The spring barrel of a robot's balancer has an opening in its rear end, through which the piston's screws can be inspected. A cap closes it.

- Barrel end: a faced ring, 130 inside and about 208 outside.
- In that ring: eight M6 threads on a 172 circle, the first at 22.5°, each through 16 mm of iron.
- Inside, the piston's screw heads come within 17 mm of the faced ring.
- Those four M12 screws alone hold the piston against the springs, which push it toward the opening with 14 kN when the arm is upright and up to 41 kN when it leans.
- No spring force reaches the cap; it keeps dirt and fingers out.
- Spray and oil mist. It need not be pressure-tight.
- 400 a year.

With no spring load on it, the cap can be a flat disc. It is cut by laser from 5 mm S235 and painted; a turned or cast lid would add work and do nothing more.

The disc is 196 mm across. That covers the 130 mm opening with 33 mm of overlap all round, stays inside the machined ring, and leaves about 9 mm of metal outside each screw hole. Eight holes of 6.6 mm match the threads.

Being flat, it keeps the full 17 mm to the piston's screw heads. At 5 mm it is stiff enough to be stepped on or knocked during maintenance without bowing that far.

Whoever takes the cap off can put a key to the screws that hold back 14 to 41 kN, and a bare disc wouldn't warn of it. So a label of 100 x 50 mm is stuck on the middle of its outer face after painting: "Springs under load. Do not undo the screws inside." It is printed polyester under a clear film, to last in spray and oil mist. Its corners stay 25 mm clear of the cap's screw heads.

The model, in FreeCAD:

```python
"""Barrel cap."""

import math
import FreeCAD as App
import Part
from FreeCAD import Vector

CLEARANCE = {3: 3.4, 4: 4.5, 5: 5.5, 6: 6.6, 8: 9, 10: 11, 12: 13.5, 16: 17.5}


def polar(radius, angle, centre=(0, 0)):
    return (centre[0] + radius * math.cos(math.radians(angle)), centre[1] + radius * math.sin(math.radians(angle)))


def circle_of(count, pitch_circle, centre=(0, 0), first=0):
    return [polar(pitch_circle / 2, first + 360 * k / count, centre) for k in range(count)]


PLATE = 5
CAP = 196  # across; the warning label, 100 x 50, is stuck on the outer face after painting

thickness = PLATE
spots = circle_of(8, 172, first=22.5)
d = CLEARANCE[6]

sheet = Part.makeCylinder(CAP / 2, thickness)
holes = [Part.makeCylinder(d / 2, 3 * thickness, Vector(x, y, -thickness)) for x, y in spots]

result = sheet.cut(holes)
Part.show(result)
```
